Hold down a 0.6 kg battery pack, 70 mm long, 112 wide and 38 high, in a small robot that drops off steps and may roll over. The pack lies on a foam pad squeezed to 2 mm, with a like pad on top; from its middle on the floor, four M4 studs stand at x ±47.5, y ±13, an upturned edge of the floor begins at x 56, and the deck is 56 mm up. The pack must come out upward with hand tools, and must stay within 1.5 mm of its place in every direction; 200 a year.

The pack has to be held in all directions by one removable piece, so the strap is a hat with two ears. It is cut by laser from 2 mm 5052 and bent with 2 mm inside radii.

- The hat is 44 mm wide and stands 42 mm high inside: 38 mm of pack and two pads at 2 mm. Tightening it down to the floor sets the squeeze, whatever the torque on the nuts.
- Its legs leave 1 mm at each side of the pack's 70 mm length.
- The ears, 30 mm wide, turn down over the 112 mm ends, also with 1 mm of play. They stop 20 mm above the floor, which is enough to catch the pack's upper half.
- The feet reach 53 mm from the middle, 3 mm short of the floor's edge. Their 4.5 mm holes drop over the studs, so four nuts free the pack.

The part in FreeCAD (millimetres):

```python
"""Battery strap."""

import math
import FreeCAD as App
import Part
from FreeCAD import Vector

COVER = 2  # deck, floor, panels and strap
CLEAR = {2.5: 2.9, 3: 3.4, 4: 4.5}  # ISO 273, medium
CORNER_R = 2
BATTERY = (70, 112, 38)
PAD_T, PAD_SQUEEZE, PACK_PLAY, STRAP_W, STRAP_FOOT, STUD_OUT, STUD_Y = 3, 1, 1, 44, 15, 9.5, 13
EAR_W, EAR_H = 30, 24  # the strap's ears, which hold the pack's ends
STRAP_IN, EAR_IN, STRAP_H = BATTERY[0] / 2 + PACK_PLAY, BATTERY[1] / 2 + PACK_PLAY, BATTERY[2] + 2 * (PAD_T - PAD_SQUEEZE)
STUDS = [(way * (STRAP_IN + COVER + STUD_OUT), y) for way in (-1, 1) for y in (-STUD_Y, STUD_Y)]


def both_ways(half, middle=0):
    """Corners right of a middle line, and their mirror images after them."""
    return [(middle + x, *rest) for x, *rest in half] + [(middle - x, *rest) for x, *rest in half[::-1]]


def folded(line, thickness, width, inside=None):
    """A strip bent along (x, z) points of its middle; the inside radii are one thickness unless given."""
    inside = inside or thickness
    faces = [[], []]
    headings = [math.atan2(b[1] - a[1], b[0] - a[0]) for a, b in zip(line, line[1:])]
    for (x, z), before, after in zip(line, headings[:1] + headings, headings + headings[-1:]):
        for face, hand in zip(faces, (1, -1)):
            reach, mean = hand * thickness / 2 / math.cos((after - before) / 2), (before + after) / 2
            radius = 0 if before == after else inside if hand * (after - before) > 0 else inside + thickness
            face.append((Vector(x - reach * math.sin(mean), 0, z + reach * math.cos(mean)), radius))
    corners = faces[0] + faces[1][::-1]
    points = [point for point, _ in corners]
    section = Part.Face(Part.makePolygon(points + points[:1]))
    strip = section.translated(Vector(0, -width / 2, 0)).extrude(Vector(0, width, 0))
    for bend_r in (inside, inside + thickness):
        bends = [point for point, radius in corners if radius == bend_r]
        edges = [e for e in strip.Edges if any(e.CenterOfMass.distanceToPoint(point) < 0.01 for point in bends)]
        strip = strip.makeFillet(bend_r, edges)
    return strip


STRAP_LINE = both_ways([(STRAP_IN + COVER + STRAP_FOOT, COVER / 2), (STRAP_IN + COVER / 2, COVER / 2), (STRAP_IN + COVER / 2, STRAP_H + COVER / 2)])[::-1]
EAR_LINE = both_ways([(EAR_IN + COVER / 2, STRAP_H + COVER - EAR_H), (EAR_IN + COVER / 2, STRAP_H + COVER / 2)])[::-1]

strap = folded(STRAP_LINE, COVER, STRAP_W)
ends = [e for e in strap.Edges
        if abs(abs(e.CenterOfMass.x) - STRAP_LINE[-1][0]) < 0.01 and abs(e.CenterOfMass.z - COVER / 2) < 0.01]
strap = strap.makeFillet(CORNER_R, ends)

ears = folded(EAR_LINE, COVER, EAR_W).rotated(Vector(0, 0, 0), Vector(0, 0, 1), 90)
strap = strap.fuse(ears).removeSplitter()
ear_corners = [e for e in strap.Edges
               if abs(abs(e.CenterOfMass.x) - EAR_W / 2) < 0.01 and abs(e.CenterOfMass.z - EAR_LINE[0][1]) < 0.01]
strap = strap.makeFillet(CORNER_R, ear_corners)

holes = [Part.makeCylinder(CLEAR[4] / 2, COVER + 2, Vector(x, y, -1)) for x, y in STUDS]
strap = strap.cut(holes)

result = strap
Part.show(result)
```
